The right-hand cover of a small toy's gearbox closes against a middle plate, whose face lies 1 mm from the toy's middle plane. From the wheel axle, with y to the rear and z up, it supports a 2 mm steel axle at (0, 0) and the outer ends of 1.5 x 10 mm gear pins at (10.7, 11.1), (4.0, 6.4) and (-8.6, 8.6). The gears reach 9.9 mm from the middle plane; the wheel begins at 13 mm. It also holds a flat-sided motor, 15.5 x 12 mm and 18.6 mm long, at (4.7, 22.5), with its tags free, and stops a pinion at (15.9, 17.3) from creeping off. Two spring forks enter from the front and above. Three 2 mm screws arrive from the left at (-9.4, -2.7), (21.3, 27.5) and (7.7, 33.7); a boss of the body stands at (27.8, 12.6), 7.5 mm from the middle. The wheel may take 25 N. 100,000 a year.

One cover has to be bearing, pin support and motor mount at once, which suits a moulding whose rooms open toward the plate. PA6 lets the steel axle run directly in it. The 25 N at the wheel becomes about 35 N at the outer bearing; over 2 x 2.55 mm that is 7 MPa.

The side walls are 1.2 mm thick and wrap round axle and motors. The end wall is 1.4 mm and starts at 10.2 mm, clear of the gears. From it, 3.5 mm bosses reach in to the gears, hold the pins and keep the gears in place. A thin post ends just short of the pinion's shaft and keeps the pinion from creeping off.

The motor slides into a flat-sided sleeve, so its body can't turn. A partly open hood at the end keeps it in and leaves the tags free. The front upper corner stays open for the forks. Three long screw bosses take the thread, and a 1.8 mm lug is screwed to the body's boss, through an upright hole that needs a slide in the mould.

CAD program (build123d, mm):

```python
"""Right gearbox half.

The origin lies on the wheel axle in the toy's middle plane. x runs to the rear (the brief's y), y up (the brief's z) and z to the toy's left.
The half is drawn on the +z side and mirrored at the end, so the finished part lies on the -z side with its open face toward +z.
Only REAR_LUG and GEARBOX are given in the toy's own axes: x to the left, y to the rear, z up from the ground, with the axle at y 28, z 10.
"""

import math
from build123d import *

SIDES = {1: "left", -1: "right"}
DRAFT, PLAY = 0.6, 0.15
THIN_WALL = 1.2
PILOT_D = 1.6
CLEAR_D = 2.3
BOSS_D = 4.4
MODULE = 0.5
CENTRE_PLAY = 0.1
PINION_TEETH, WHEEL_TEETH, AXLE_TEETH, TAKE_OFF_TEETH, CAM_TEETH = 8, 24, 22, 16, 32
GEAR_FACE, PINION_FACE = 1.8, 2.4
TYRE_D = 20.0
WHEEL_WIDE = 4.0
TRACK = 30.0
AXLE_Y, AXLE_Z = 28.0, TYRE_D / 2
AXLE_BORE = 2.12
PIN_LONG = 10.0
PIN_SEAT = 1.55
PIN_BOSS_D = 3.5
CAM_WIDE = 3.0
CAM_RECESS = 1.1
MIDDLE_HALF, CASE_INSIDE, CASE_OUTSIDE, EAR_THICK, EAR_BOSS_LONG = 1.0, 10.2, 11.6, 2.0, 6.8
FIRST_X = 1.5
SECOND_X = 3.65
CAM_X = 2.0
PIN_X = 0.5
FIRST_PIN_X = 0.0
MOTOR_D = 15.5
MOTOR_FLATS = 12.0
MOTOR_LONG = 18.6
MOTOR_BOSS_D = 4.8
MOTOR_SHAFT_OUT = 4.8
REAR_LUG = (7.5, 55.8, 22.6)
LUG_THICK = 1.8
LUG_RIM = 2.5


def toward(start, far, degrees):
    return start + Vector(far, 0).rotate(Axis.Z, degrees)


def bearing_of(start, end):
    return math.degrees(math.atan2(end.Y - start.Y, end.X - start.X))


def spacing(teeth, other):
    return MODULE * (teeth + other) / 2 + CENTRE_PLAY


AXLE = Vector(0, 0)
SECOND_GEAR = toward(AXLE, spacing(PINION_TEETH, AXLE_TEETH), 58)
FIRST_GEAR = {side: toward(SECOND_GEAR, spacing(PINION_TEETH, WHEEL_TEETH), 65 + 30 * side) for side in SIDES}
MOTOR = {side: toward(FIRST_GEAR[side], spacing(PINION_TEETH, WHEEL_TEETH), 65 + 15 * side) for side in SIDES}
CAM = toward(AXLE, spacing(TAKE_OFF_TEETH, CAM_TEETH), 135)
CASE_ROOM = [(AXLE, 6.25), (MOTOR[-1], 8.05), (MOTOR[1], 8.05)]
CASE_EARS = [(*CASE_ROOM[0], 196), (*CASE_ROOM[1], 62), (*CASE_ROOM[2], 75)]
CASE_MOUTH = (-2.7, -0.25)  # the case is open ahead of and above this corner, for the forks
GEARBOX = Plane((0, AXLE_Y, AXLE_Z), x_dir=(0, 1, 0), z_dir=(1, 0, 0))


def tan(degrees):
    return math.tan(math.radians(degrees))


def peg(root, tip, d, draft=DRAFT):
    """A boss, or the pin that cores a hole: d across at its tip."""
    way = Vector(tip) - Vector(root)
    plane = Plane(root, z_dir=way)
    return Solid.make_cone(d / 2 + way.length * tan(draft), d / 2, way.length, plane) if draft else Solid.make_cylinder(d / 2, way.length, plane)


def post(x, y, root, tip, d, draft=DRAFT):
    return peg((x, y, root), (x, y, tip), d, draft)


def pilot(x, y, mouth, end):
    """The cored hole in which a tapping screw cuts its thread."""
    return post(x, y, mouth, end, PILOT_D + 0.06 - 2 * abs(end - mouth) * tan(DRAFT))


def slab(xs, ys, root, tip, draft=DRAFT, radius=0.0):
    """A rib, or the steel that cores a pocket, from height root to tip: xs and ys hold at its tip."""
    grow, up = abs(tip - root) * tan(draft), Vector(0, 0, tip - root)
    foot = Face.make_rect(abs(xs[1] - xs[0]) + 2 * grow, abs(ys[1] - ys[0]) + 2 * grow, Plane((sum(xs) / 2, sum(ys) / 2, root), x_dir=(1, 0, 0), z_dir=up))
    foot = foot.fillet_2d(radius + grow, foot.vertices()) if radius else foot
    return Solid.extrude_taper(foot, up, draft) if draft else Solid.extrude(foot, up)


def about(middle, half):
    return middle - half, middle + half


def hull(circles, grow=0.0):
    """The face round circles (centre, radius) that are listed anticlockwise."""
    lines = []
    for (a, r), (b, s) in zip(circles, circles[1:] + circles[:1]):
        out = (b - a).normalized().rotate(Axis.Z, -math.degrees(math.acos((r - s) / (b - a).length)))
        lines.append(Edge.make_line(a + out * (r + grow), b + out * (s + grow)))
    arcs = [Edge.make_tangent_arc(p @ 1, p % 1, q @ 0) for p, q in zip(lines, lines[1:] + lines[:1])]
    return Face(Wire([edge for pair in zip(lines, arcs) for edge in pair]))


def motor_section(grow=0.0):
    with BuildSketch() as section:
        Circle(MOTOR_D / 2 + grow)
        Rectangle(2 * MOTOR_D, MOTOR_FLATS + 2 * grow, mode=Mode.INTERSECT)
    return section.face()


def motor_seat(side):
    """Where the motor of that side's wheel lies: one flat faces the other side's first gear, beside which it runs."""
    return Pos(MOTOR[side]) * Rot(0, 0, bearing_of(FIRST_GEAR[-side], MOTOR[side]) - 90)


def ears():
    return [toward(centre, radius + THIN_WALL + 2.35, degrees) for centre, radius, degrees in CASE_EARS]


def ear_sections(grow=0.0):
    return [hull([(ear, BOSS_D / 2 + 0.15 + grow), (toward(ear, -4, row[2]), BOSS_D / 2 + 0.15 + grow)]) for ear, row in zip(ears(), CASE_EARS)]


def case_rooms(side):
    """What the core forms in a gearbox half: the gears' room, the mouth for the forks, and the sleeve of the other side's motor."""
    deep, end = CASE_INSIDE - MIDDLE_HALF, MIDDLE_HALF + MOTOR_LONG + PLAY
    gears = Solid.extrude_taper(Pos(0, 0, MIDDLE_HALF) * hull(CASE_ROOM, deep * tan(DRAFT)), (0, 0, deep), DRAFT)
    mouth = slab((CASE_MOUTH[0] - 14, CASE_MOUTH[0]), (CASE_MOUTH[1], CASE_MOUTH[1] + 36), MIDDLE_HALF, CASE_INSIDE)
    sleeve = Solid.make_loft([(Pos(0, 0, z) * motor_section(0.08 + (end - z) * tan(2 * DRAFT))).outer_wire() for z in (CASE_INSIDE - 1, end)], True)
    return [gears, mouth, motor_seat(-side) * sleeve]


def lug_hole(lug):
    seat = GEARBOX.to_local_coords(Vector(lug))
    return peg(seat - (0, 1, 0), seat + (0, LUG_THICK + 1, 0), CLEAR_D, 0)


def gearbox_half(side):
    """A half with its open face toward -z."""
    high, end, sleeve_end = CASE_OUTSIDE - MIDDLE_HALF, MIDDLE_HALF + MOTOR_LONG + PLAY + THIN_WALL, CASE_OUTSIDE + 3.5
    with BuildPart() as half:
        extrude(Pos(0, 0, MIDDLE_HALF) * hull(CASE_ROOM, THIN_WALL + high * tan(DRAFT)), high, taper=DRAFT)
        with BuildPart(mode=Mode.PRIVATE) as sleeve:  # it ends in a hood that keeps the motor in, and leaves the tags free
            loft([Pos(0, 0, z) * motor_section(THIN_WALL + (end - z) * tan(2 * DRAFT)) for z in (CASE_OUTSIDE - 0.5, end)], ruled=True)
            add(slab(about(0, MOTOR_D), (-MOTOR_BOSS_D / 2 - 0.2, MOTOR_D), end + 1, sleeve_end, 3), mode=Mode.SUBTRACT)
        add(motor_seat(-side) * sleeve.part)
        for section in ear_sections():
            extrude(Pos(0, 0, MIDDLE_HALF) * section, EAR_THICK if side > 0 else EAR_BOSS_LONG, taper=DRAFT)
        lug, taper = GEARBOX.to_local_coords(Vector(REAR_LUG)), (CASE_OUTSIDE - REAR_LUG[0]) * tan(DRAFT)
        add(slab((lug.X - 8, lug.X + LUG_RIM), (lug.Y + taper, lug.Y + LUG_THICK - taper), MIDDLE_HALF, CASE_OUTSIDE))
        add([*case_rooms(side), lug_hole(REAR_LUG)], mode=Mode.SUBTRACT)
        extrude(Pos(0, 0, CASE_INSIDE) * hull([(CAM, 3.2), (toward(CAM, 9, 10), 4.5)]), CASE_OUTSIDE - CASE_INSIDE)
        gear_long = GEAR_FACE + PINION_FACE + PLAY
        for at, start, pin in ((FIRST_GEAR[side], FIRST_X + gear_long, FIRST_PIN_X), (SECOND_GEAR, SECOND_X + gear_long, PIN_X),
                               (CAM, CAM_X + 2 * CAM_WIDE + GEAR_FACE - CAM_RECESS + PLAY, PIN_X)):
            add(post(at.X, at.Y, CASE_INSIDE, start, PIN_BOSS_D))
            add(post(at.X, at.Y, start, pin + PIN_LONG + 0.1, PIN_SEAT), mode=Mode.SUBTRACT)
            add(post(at.X, at.Y, start, start + 0.25, PIN_SEAT, 45), mode=Mode.SUBTRACT)
        add(post(MOTOR[side].X, MOTOR[side].Y, CASE_INSIDE, MOTOR_SHAFT_OUT - MIDDLE_HALF + PLAY, 2.2))  # keeps the pinion from walking off its shaft
        add(post(0, 0, CASE_INSIDE - PLAY, TRACK / 2 - WHEEL_WIDE / 2 - 0.4, BOSS_D, 0))
        add(post(0, 0, CASE_INSIDE - 1, TRACK / 2, AXLE_BORE, 0), mode=Mode.SUBTRACT)
        add([post(ear.X, ear.Y, 0, CASE_OUTSIDE, CLEAR_D, 0) if side > 0 else pilot(ear.X, ear.Y, MIDDLE_HALF, MIDDLE_HALF + EAR_BOSS_LONG) for ear in ears()], mode=Mode.SUBTRACT)
    return half.part


shape = gearbox_half(-1)
plane = Plane.XY

with BuildPart() as other:
    add(shape)
    mirror(about=plane, mode=Mode.REPLACE)

result = other.part
```
